This part joins the rod of a spring balancer to a robot's cast lower arm. The rod's eye sits in a slot of the arm, between two ears.

1. Datum: the middle of the eye's spherical roller bearing, which is 40 mm in bore and 23 wide. Its inner ring doesn't turn on this part.
2. The inner ear has a 40 mm bore, from 30 to 74 mm on one side. Open room follows, to 88 mm.
3. The outer ear has a 50 mm bore, from 30 to 70 mm on the other side. Its outer face has three M6 threads on a 72 mm circle.
4. A lip seal for a 50 mm shaft runs 19 to 27 mm from the datum, on the outer side. A loose spacer of 40 mm bore serves the inner side.
5. The rod pulls with up to 33 kN, once in every working cycle.
6. It goes in from outside, after the eye is in place and while a press holds the balancer's springs back. They pull with 16 kN even when the arm is upright.
7. 3,000 a year.

Going in from one side through a 50 mm ear and then a 40 mm one asks for a stepped pin. The thin end is 39.98 mm and runs through the bearing and the inner ear. At 11.5 mm from the datum it steps up to 49.98 mm, and this shoulder keeps the inner ring in place. The thick part fills the outer ear and is also the seal's track.

For strength I take the ears' middles as supports, 52 and 50 mm from the load. Then 33 kN × 52 × 50/102 = 840 N m bends the 40 mm section, which gives 134 MPa. Heat-treated 42CrMo4 carries that through repeated cycles. The step is the worse place. The outer ear's 16.8 kN, 38.5 mm away, bends it with 650 N m, or 103 MPa, and a sharp inner corner there would invite a crack and couldn't be ground. So this corner has a radius of 0.8 mm, which clears the inner ring's 1.1 mm chamfer. The peak is about 2.3 × 103 = 240 MPa, which the steel also carries.

A flange of 86 mm diameter and 8 mm thickness lies on the outer ear, with three 6.6 mm holes. Its screws stop the pin from turning or creeping out, and carry none of the pull. The pin is turned from bar and drilled, with a groove under the flange, 2 mm wide and 0.3 mm deep, in which the grinding wheel runs out. Both seats are then ground, with 0.02 mm of play so that it slides in by hand while the press holds the springs. The press must hold them again before the pin is drawn, or the rod flies back.

CAD program (CadQuery, mm):

```python
"""Eye pin."""

import cadquery as cq

CLEARANCE = {6: 6.6}  # ISO 273, medium

BALANCER_Y = -233
ARM_OUTER = -300
EYE_PIN_D = 50
EAR_FACE = ARM_OUTER - 3
EYE_BEARING = (40, 80, 23)
STEP_R = 0.8  # clears the inner ring's chamfer of 1.1
RUN_OUT = (2, 0.3)  # groove under the flange for the grinding wheel: width, depth
PIN_HEAD, PIN_TIP = BALANCER_Y - EAR_FACE, -75
FLANGE_D, FLANGE_T = 86, 8
BOLT_PCD, BOLT_COUNT, BOLT_D = 72, 3, 6

d, step = EYE_BEARING[0] - 0.02, EYE_BEARING[2] / 2

# bearing seat
seat = (
    cq.Workplane("XY", origin=(0, 0, PIN_TIP))
    .circle(d / 2)
    .extrude(step - PIN_TIP)
    .faces("<Z").edges().chamfer(1.5)
)

# thick part of the pin
shank = (
    cq.Workplane("XY", origin=(0, 0, step))
    .circle((EYE_PIN_D - 0.02) / 2)
    .extrude(PIN_HEAD - RUN_OUT[0] - step)
    .faces("<Z").edges().chamfer(1)
)

# groove under the flange
neck = (
    cq.Workplane("XY", origin=(0, 0, PIN_HEAD - RUN_OUT[0]))
    .circle(EYE_PIN_D / 2 - RUN_OUT[1])
    .extrude(RUN_OUT[0])
)

# flange with its screw holes
flange = (
    cq.Workplane("XY", origin=(0, 0, PIN_HEAD))
    .circle(FLANGE_D / 2)
    .extrude(FLANGE_T)
    .faces(">Z").edges().chamfer(1)
    .cut(
        cq.Workplane("XY", origin=(0, 0, PIN_HEAD))
        .polarArray(BOLT_PCD / 2, 0, 360, BOLT_COUNT)
        .circle(CLEARANCE[BOLT_D] / 2)
        .extrude(FLANGE_T)
    )
)

pin = seat.union(shank).union(neck).union(flange)

# the step's inner corner
corner = cq.selectors.BoxSelector(
    (-d / 2 - 1, -d / 2 - 1, step - 0.5), (d / 2 + 1, d / 2 + 1, step + 0.5), boundingbox=True
)
result = pin.edges(corner).fillet(STEP_R)
```
